This beam holds three live terminals off an earthed steel plate in a 400 V switch.

- Datum: middle of the beam, on the plate's face.
- Terminals at x 0 and ±85. Each stands on a steel stirrup whose sole is 26 mm across the beam and 29 mm along it, seated 26.5 mm above the plate.
- Each stirrup is tapped M6 in the middle of its sole and held by a screw from below, with an 18 mm washer; head and washers are 7.8 mm high together. It must not turn.
- The screw heads are live: at least 12 mm of air to the plate.
- Plate fixings: M6 at x ±110.5, screwed from the front. The plate is flat for 240 mm.
- The middle beam is pushed or pulled by 0.9 kN when the switch moves, 2.5 kN if dry.
- Terminals run hot for years; the screws must stay tight.
- 18,000 a year.

Heat and clamped screws decide the material: a thermoplastic creeps under a hot screw, so I use glass-filled polyester dough (BMC), compression moulded.

The body is 207 x 38 x 29 mm with walls of about 3 mm. Under each seat a 30 x 32 mm pocket opens towards the plate and leaves a 5 mm roof for the screw to clamp. The head then sits 13.7 mm off the plate.

Each seat is sunk 2.5 mm, with keys 26.2 mm apart that hold the 26 mm sole square with 0.2 mm of play. Between the seats, open bays with crossed 2.5 mm braces keep the walls even and the beam stiff.

The feet are 4 mm thick and gusseted to the body. Their 6.6 mm slots open outwards and leave the M6 screws a little play, so the beam can be lined up before it is tightened. Outer faces and pockets have 1° of draft, the bays half that.

CAD program (CadQuery, mm):

```python
"""Rail."""

import cadquery as cq

POLE_PITCH = 85
M6_HOLE = 6.6
M6_CLOSE = 6.2
RAIL_L, RAIL_W, RAIL_H, RAIL_WALL, DRAFT = 207, 38, 29, 3, 1
FOOT_L, FOOT_T, FOOT_R, RAIL_SCREW_X = 234, 4, 13, 110.5
GUSSET_Y, GUSSET_L, GUSSET_H, BRACE_T = 9, 8, 21, 2.5
SEAT_L, SEAT_H = 30, 26.5
KEY_L, KEY_PLAY = 26, 0.2  # keys at each side of a stirrup aim it along its pole
SEAT_T = 5  # roof of the screw's pocket under each seat
STIRRUP_W = 26


def rail_pockets():
    """The rooms under the seats, which keep the live screws away from the plate."""
    rooms = (
        cq.Sketch()
        .rarray(POLE_PITCH, 1, 3, 1)
        .rect(SEAT_L, RAIL_W - 2 * RAIL_WALL)
        .reset()
        .vertices()
        .fillet(2)
    )
    pockets = cq.Workplane("XY").placeSketch(rooms).extrude(SEAT_H - SEAT_T, taper=DRAFT)
    holes = cq.Workplane("XY").rarray(POLE_PITCH, 1, 3, 1).circle(M6_CLOSE / 2).extrude(SEAT_H)
    return pockets.union(holes)


bay_l, bay_w = POLE_PITCH - SEAT_L - 2 * RAIL_WALL, RAIL_W - 2 * RAIL_WALL - 0.5

foot = cq.Sketch().rect(FOOT_L, RAIL_W).vertices().fillet(FOOT_R)
rail = (
    cq.Workplane("XY")
    .placeSketch(foot)
    .extrude(FOOT_T, taper=DRAFT)
    .union(cq.Workplane("XY").rect(RAIL_L, RAIL_W).extrude(RAIL_H, taper=DRAFT))
)

gusset = (
    cq.Workplane("XY", origin=(0, GUSSET_Y, FOOT_T))
    .rect(RAIL_L + 2 * GUSSET_L, RAIL_WALL)
    .workplane(offset=GUSSET_H - FOOT_T)
    .rect(RAIL_L - 1, RAIL_WALL - 0.6)
    .loft(ruled=True)
)
rail = rail.union(gusset).union(gusset.mirror("XZ"))  # gussets

# bays with crossed braces
bays = (
    cq.Sketch()
    .rarray(POLE_PITCH, 1, 2, 1)
    .rect(bay_l, bay_w)
    .rect(bay_l + RAIL_WALL, BRACE_T, angle=-45, mode="s")
    .rect(bay_l + RAIL_WALL, BRACE_T, angle=45, mode="s")
    .reset()
    .vertices()
    .fillet(1)
)
top = cq.Workplane("XY", origin=(0, 0, RAIL_H))
rail = rail.cut(top.placeSketch(bays).extrude(RAIL_WALL - RAIL_H, taper=DRAFT / 2))

# seats, with keys that stop the stirrups from turning
seats = (
    cq.Sketch()
    .rarray(POLE_PITCH, 1, 3, 1)
    .rect(SEAT_L, bay_w)
    .rect(KEY_L, bay_w, mode="s")
    .rect(KEY_L, STIRRUP_W + KEY_PLAY)
    .reset()
    .clean()
)
top = cq.Workplane("XY", origin=(0, 0, RAIL_H))
rail = rail.cut(top.placeSketch(seats).extrude(SEAT_H - RAIL_H))

slots = (
    cq.Workplane("XY", origin=(0, 0, FOOT_T))
    .rarray(2 * RAIL_SCREW_X + GUSSET_L, 1, 2, 1)
    .slot2D(GUSSET_L + M6_HOLE, M6_HOLE)
    .extrude(-FOOT_T, taper=DRAFT)
)
rail = rail.cut(slots).cut(rail_pockets())

result = rail
```
